This is the roof of a mower's cutting chamber, and it also carries the engine unit, about 65 kg, from which the blade hangs. From the blade axis (x left, y rearward), the unit's feet stand on it with M10 bolts at x = ±190, y = −130, 25 and 175; two upright rails 6.35 mm thick, at x = ±216, hold the deck up; a 150 mm clutch turns through its centre, inside a guard tube of 165.1 mm bore below; and a 25.4 mm exhaust pipe passes at (−130, −205). A skirt ring of 686 mm outside diameter hangs below, and frame members leave a width of 740 mm when the deck rises. Allow three times the unit's weight for bumps, in wet grass and stones; 300 a year.

A flat disc of 4.76 mm S235 serves as roof and engine base at once, and the laser cuts every opening in the same pass.

The engine's bolts sit close to the rails, so the plate hardly bends. Three times 65 kg is 1.9 kN, or 0.96 kN a side, acting 23 mm from the rail's face: 22 N m. Over the 305 mm between the outer bolts that is 22,000 / 1,152 = 19 MPa.

The diameter is 696 mm. It leaves a 5 mm ledge outside the skirt for a fillet weld, and 22 mm to the frame on either side.

The centre hole is 163.1 mm. It clears the clutch by 6.5 mm all round, and its edge covers the guard tube's joint by 1 mm. The exhaust gets a 32 mm hole, so the hot pipe doesn't touch the plate. Six 11 mm holes take the bolts.

The model, in build123d:

```python
"""Deck top."""

from build123d import *

MID = 4.76
CLEAR = {3: 3.4, 4: 4.5, 5: 5.5, 6: 6.6, 8: 9, 10: 11, 12: 13.5, 20: 20.5}
DECK_D = 696
CUP = (171.45, 40, 3.175)
HAT_BOLT_X, HAT_BOLTS_Y = 190, (-130, 25, 175)
OUTLET = (-130, -205)
EXHAUST_HOLE = 32


def holes(d, spots):
    """Round holes, to take from a sketch."""
    return [Face(Wire.make_circle(d / 2, Plane((u, v, 0)))) for u, v in spots]


HAT_BOLTS = [(side * HAT_BOLT_X, y) for side in (1, -1) for y in HAT_BOLTS_Y]

with BuildPart() as part:
    with BuildSketch():
        Circle(DECK_D / 2)
        add(holes(CUP[0] - 2 * CUP[2] - 2, [(0, 0)]) + holes(CLEAR[10], HAT_BOLTS) + holes(EXHAUST_HOLE, [OUTLET]), mode=Mode.SUBTRACT)
    extrude(amount=MID)

result = part.part
```
